Water thrown out of compressed air collects in this bowl, where the user must see its level. Sizes in mm, heights from the filter body's lower face.
- Body: M36x1.5 thread up to +8.5, then a 33.6 bore up to +15.8, sealed by a 31x1.5 O-ring. Unscrewed by hand.
- Inside hang a 27.8 vane ring down to -1, a 25 baffle down to -29.5 and a stub ending at -41. At least 12 cm³ of water must fit below the stub.
- Drain sleeve: M10x1, its 15 wide head landing at -67.5 on a 10x1.5 O-ring, its end at -87. A knob runs on its last 5 and stops against the bowl at -82.
- A metal guard must be able to hook on below the rim.
- Another bowl hangs 40 away: stay within 40 diameter.
- 16 bar, 5 to 45 °C, no solvents.
- Make 20,000 a year.

Clear, under 16 bar and handled at every filter change: that rules out acrylic, which is brittle. I mould the bowl in polycarbonate and keep the calculated stress below 14 MPa.

The neck, 33.4 mm outside and 28.9 mm inside, sees 1.6 x (33.4² + 28.9²) / (33.4² - 28.9²) = 11 MPa. The 4 mm floor, as a clamped plate, sees 0.75 x 1.6 x 13² / 4² = 12.7 MPa. The drain's hole weakens it locally, so a burst test must confirm it. Inside and outside corners at the floor are rounded 5 and 8 mm.

The O-ring's groove leaves 1.2 mm for the 1.5 mm cord, a squeeze of 20%. Groove and thread lie in two slides, lapped flush so that the seam doesn't leak.

A 14 mm boss below the floor gives the drain sleeve 10.5 mm of thread, and its end stops the knob. Below the stub there is room for 13.6 cm³. Four ribs near the foot give the fingers a grip. Four lugs below the rim hold the guard. Lugs that ran up into the rim and stood out only 0.4 mm would leave no ledge for a hook. So they start 2 mm below the rim and reach 38 mm across, which gives each a ledge of 0.8 mm; the slides for groove and thread reach down to these ledges and shape the gap above them. A guard of 0.8 mm sheet, 36.8 mm inside and slotted so that it turns in over the lugs, is 38.4 mm outside and stays within 40 mm.

The part in CadQuery (millimetres):

```python
"""Filter bowl. Heights count from the axis of the filter body's ports, 25 above the body's lower face."""

import math
import cadquery as cq

DRAFT = 0.6
PLAY = 0.2
GLAND = 1.2  # room for a 1.5 cord
COLLAR_END_Z = -25
COLLAR_THREAD = (36, 1.5)
BOWL_RELIEF_Z, BOWL_BORE, CEILING_Z = -16.5, 33.6, -9.2
BOWL_D, BOWL_RIM_D, BOWL_RIM_Z, STEP_Z, FOOT_D, BOTTOM_Z, BOTTOM_R = 36.4, 37.6, -27.5, -71, 33.6, -96.5, 8
BOSS_D = 14
BOSS_Z = -107
FLOOR_Z = -92.5
GUARD_LUGS = 4
GUARD_LUG_Z = -33.5
GUARD_LUG_D = 38
GUARD_GAP = 2  # between rim and lugs, where the guard hooks on
RIB_TURN = 60
BOWL_ID = 29
BOWL_RING_Z = -11.7
BOWL_GROOVE_W = 2
BOWL_LIP_D = 33
BOWL_THREAD_Z = -23.2
DRAIN_THREAD = (10, 1)
SLEEVE_RING = (10, 1.5)


def lean(height, angle=DRAFT):
    """What draft takes off a diameter over that height."""
    return 2 * abs(height) * math.tan(math.radians(angle))


def ring_seat(ring):
    """Outside diameter of the recess for an O-ring that is squeezed along its axis."""
    return ring[0] + 2.4 * ring[1]


def turned(*outline):
    """Revolves corners (diameter, z) or (diameter, z, radius) about the z axis."""
    points = [(d / 2, z) for d, z, *_ in outline]
    section = cq.Sketch().polygon(points + points[:1])
    for d, z, radius in (corner for corner in outline if len(corner) == 3):
        section.reset().vertices(cq.selectors.NearestToPointSelector((d / 2, z, 0))).fillet(radius)
    return cq.Workplane("XZ").placeSketch(section.reset()).revolve(360, (0, 0, 0), (0, 1, 0))


def ribs(radius, length, width, top, end, turn=0):
    """Drafted blocks around the bowl that narrow from top down to end."""
    taper = lean(end - top, 1)
    rib = (
        cq.Workplane("XY", origin=(0, 0, top))
        .rect(length, width)
        .workplane(offset=end - top)
        .rect(length - taper, width - taper)
        .loft()
        .val()
    )
    return cq.Workplane("XY").polarArray(radius, turn, 360, GUARD_LUGS).eachpoint(lambda at: rib.moved(at))


def bowl_shell():
    big, land, neck, top = COLLAR_THREAD[0], BOWL_BORE - PLAY, BOWL_BORE - 2 * GLAND, CEILING_Z - 0.5
    gland, lip, waist = BOWL_RING_Z - BOWL_GROOVE_W / 2, BOWL_RING_Z + BOWL_GROOVE_W / 2, BOWL_D - lean(STEP_Z - BOWL_RIM_Z)
    bowl = turned(
        (BOWL_ID, top), (BOWL_LIP_D, top, 0.4), (BOWL_LIP_D, lip), (neck, lip, 0.25), (neck, gland, 0.25), (land, gland),
        (land, BOWL_RELIEF_Z + 0.7), (big, BOWL_RELIEF_Z - 0.5), (big, BOWL_THREAD_Z),
        (land + 0.4, BOWL_THREAD_Z - 0.6, 0.4), (land + 0.4, COLLAR_END_Z, 0.4), (BOWL_RIM_D, COLLAR_END_Z),
        (BOWL_RIM_D - 0.1, BOWL_RIM_Z), (BOWL_D, BOWL_RIM_Z), (waist, STEP_Z), (FOOT_D, STEP_Z - 2),
        (FOOT_D - lean(BOTTOM_Z - STEP_Z), BOTTOM_Z, BOTTOM_R),
        (BOSS_D, BOTTOM_Z, 1), (BOSS_D - lean(BOSS_Z - BOTTOM_Z, 1), BOSS_Z, 0.5), (0, BOSS_Z), (0, FLOOR_Z),
        (BOWL_ID - lean(FLOOR_Z - top, 1), FLOOR_Z, BOTTOM_R - 3),
    )
    # lugs for a bowl guard
    bowl = bowl.union(ribs(GUARD_LUG_D / 2 - 1, 2, 4.5, BOWL_RIM_Z - GUARD_GAP, GUARD_LUG_Z))
    # finger ribs
    return bowl.union(ribs(FOOT_D / 2 - 0.4, 2.4, 2.2, STEP_Z, BOTTOM_Z + BOTTOM_R, RIB_TURN))


d, seat = DRAIN_THREAD[0], ring_seat(SLEEVE_RING)
drain = turned(
    (0, FLOOR_Z), (seat, FLOOR_Z), (seat, FLOOR_Z - GLAND, 0.4), (d + PLAY, FLOOR_Z - GLAND),
    (d + PLAY, BOTTOM_Z), (d, BOTTOM_Z), (d, BOSS_Z), (0, BOSS_Z),
)

result = bowl_shell().cut(drain)
```
